Feet, branches and stones must be kept out of the running gear of a tracked carrier. This part covers the outer side of the left track's wheels. 60 a year.

Datum: x rearward from the front wall, z up from the ground, depth inward from the seats that carry the part, in mm.

- Six flat seats, 14 in diameter with M6 threads, at depth 0: x 327, 524, 721 and 918 at z 94; x 339 and 659 at z 241. They stand on a welded frame, so their places vary slightly.
- The track's edge runs at depth 9. Its inner surface lies at z 29 below and z 306 above the rollers, falls to z 294 over the sprocket, and slopes down at 25 degrees ahead of x 311.
- The sprocket's end bolt, at x 1,095, z 201, must be reached with a socket.
- The track tensioner's bolt head, near x 254, z 160, must be visible.
- It gets mud, rain and knocks.

A long thin cover needs stiffness more than strength. It is 2 mm S235, laser-cut, with both long edges folded inward to a depth of 12, then powder-coated. The folds reach past the track's edge, so they lie inside the loop: the lower one at z 58, 29 above the track, the upper at z 276, 30 below it at the rollers. The upper fold starts at x 287, where the sloping track is still 11 mm away. Slots at the other three fold ends stop the sheet from tearing.

The plate is 1,150 long, with rounded ends that stay flat and pass outside the track.

Six 7 mm holes give the M6 screws room for the frame's variation. A 35 mm hole admits a socket to the end bolt, and a window 28 square shows the tensioner. Seven chevrons, four slanted slits and a 28 mm hole at the front complete the pattern, all cut in the same laser run.

The window and the front hole are no wider than 28, because the gaps along the folds stop all above 30. A window of 56 x 96, as high as the chevrons, would let in stones and branches up to 56 thick, or a hand, and a 50 mm front hole those up to 50. Narrowed to 28 but left 96 high, the window would still pass a flat hand. It lies from x 233 to 261 and z 146 to 174, where it shows the whole of the bolt's head, even when a worn track has brought it 14 forward. The socket's hole can be 35, because the end bolt's washer, 40 across, stands 11 behind it.

Fingers still reach the wheels through these holes, and a flat hand past the folds. A sign, 60 square, therefore warns against reaching in while the carrier is switched on. It is stuck on the outside after coating, between the window and the second chevron, with its middle at x 299, z 158.

CAD program (CadQuery, mm):

```python
"""Left guard."""

import math
import cadquery as cq

COARSE_M6 = 7  # ISO 273 coarse, where the screws meet a welded frame
TRACK_T = 29
WHEEL_D = 130
AXLE_Z = TRACK_T + WHEEL_D / 2
ROAD_X = [327 + 197 * k for k in range(4)]
ROLLER_X = (339, 659)
ROLLER_Z = 241
SPROCKET_X, SPROCKET_Z = 1095, 201
GUARD_T = 2
GUARD_FOLD = 14
GUARD_BOTTOM = 58
GUARD_TOP = 276
GUARD_NOSE, GUARD_HEEL, GUARD_TAIL = (90, 127, 70), (935, 94, 38), (SPROCKET_X, SPROCKET_Z, GUARD_TOP - SPROCKET_Z)
TOP_FOLD_X, BOTTOM_FOLD_X = (287, 1088), (96, 924)
NOSE_HOLE, TAIL_HOLE = 28, 35  # the nose hole stops what the gaps along the folds stop
WINDOW_X, WINDOW_Z, WINDOW_W = 247, 160, 28  # so does the window, square round the tensioner's bolt head
GUARD_SCREWS = [(x, AXLE_Z) for x in ROAD_X] + [(x, ROLLER_Z) for x in ROLLER_X]  # in the ends of the axles
PATTERN_Z, PATTERN_H = 158, 96
CHEVRON_X, CHEVRON_W = (152, 337, 420, 511, 613, 706, 798), 15
SLIT_X, SLIT_Z, SLIT_PITCH, SLIT_L, SLIT_W, SLIT_ANGLE = 962, 130, 29, 114, 4, 30


def bent_section(plane, z, way, thickness):
    """Sheet turned from the plate at height z, up or down by way, bent to an inner radius of one thickness."""
    return (
        plane.moveTo(-thickness, z - way * thickness)
        .lineTo(-thickness, z)
        .tangentArcPoint((thickness, z + way * 2 * thickness), relative=False)
        .lineTo(GUARD_FOLD - thickness, z + way * 2 * thickness)
        .lineTo(GUARD_FOLD - thickness, z + way * thickness)
        .lineTo(thickness, z + way * thickness)
        .tangentArcPoint((0, z), relative=False)
        .lineTo(0, z - way * thickness)
        .close()
    )


def polar(centre, radius, angle):
    return centre[0] + radius * math.cos(angle), centre[1] + radius * math.sin(angle)


def wraps(circles):
    """For circles (x, z, radius) in anticlockwise order: the angles at which a band round them meets and leaves each."""
    leave = [math.atan2(b[1] - a[1], b[0] - a[0]) - math.acos((a[2] - b[2]) / math.dist(a[:2], b[:2])) for a, b in zip(circles, circles[1:] + circles[:1])]
    return [(leave[k - 1], leave[k - 1] + (leave[k] - leave[k - 1]) % math.tau) for k in range(len(circles))]


def band_outline(circles):
    """What a taut band round the circles encloses."""
    arcs = [[polar(c, c[2], a) for a in (start, (start + end) / 2, end)] for c, (start, end) in zip(circles, wraps(circles))]
    outline = cq.Workplane("XZ").moveTo(*arcs[0][0])
    for arc, following in zip(arcs, arcs[1:] + arcs[:1]):
        outline = outline.threePointArc(arc[1], arc[2]).lineTo(*following[0])
    return outline.close()


t, low, high = GUARD_T, GUARD_BOTTOM + 2 * GUARD_T, GUARD_TOP - 2 * GUARD_T
half, shoulder = PATTERN_H / 2, (TOP_FOLD_X[0] - 1, high - 1, 1)
folds = ((TOP_FOLD_X, high, 1), (BOTTOM_FOLD_X, low, -1))

window = cq.Sketch().rect(WINDOW_W, WINDOW_W).vertices().fillet(1)
chevron = cq.Sketch().polygon([(0, -half), (CHEVRON_W, -half), (CHEVRON_W + half, 0), (CHEVRON_W, half), (0, half), (half, 0), (0, -half)])

plate = band_outline([GUARD_NOSE, GUARD_HEEL, GUARD_TAIL, shoulder]).extrude(t)
for (start, end), z, way in folds:
    plate = plate.pushPoints([((start + end) / 2, z + way * 5)]).rect(end - start, 10).cutBlind(t)
plate = (
    plate.pushPoints([(TOP_FOLD_X[1] + t / 2, high + 2 * t), (BOTTOM_FOLD_X[0] - t / 2, low - 2 * t), (BOTTOM_FOLD_X[1] + t / 2, low - 2 * t)])
    .slot2D(6 * t, t, 90)
    .cutBlind(t)  # bend reliefs
    .pushPoints([GUARD_NOSE[:2]])
    .circle(NOSE_HOLE / 2)
    .cutBlind(t)
    .pushPoints([GUARD_TAIL[:2]])
    .circle(TAIL_HOLE / 2)
    .cutBlind(t)
    .pushPoints([(WINDOW_X, WINDOW_Z)])
    .placeSketch(window)
    .cutBlind(t)
    .pushPoints([(x, PATTERN_Z) for x in CHEVRON_X])
    .placeSketch(chevron)
    .cutBlind(t)
    .pushPoints([(SLIT_X, SLIT_Z + k * SLIT_PITCH) for k in range(4)])
    .slot2D(SLIT_L, SLIT_W, SLIT_ANGLE)
    .cutBlind(t)
    .pushPoints(GUARD_SCREWS)
    .circle(COARSE_M6 / 2)
    .cutBlind(t)
)
for (start, end), z, way in folds:
    plate = plate.union(bent_section(cq.Workplane("YZ", origin=(start, 0, 0)), z, way, t).extrude(end - start))

# After coating, a warning sign 60 square is stuck on the outside, its middle at x 299, z 158
result = plate
```
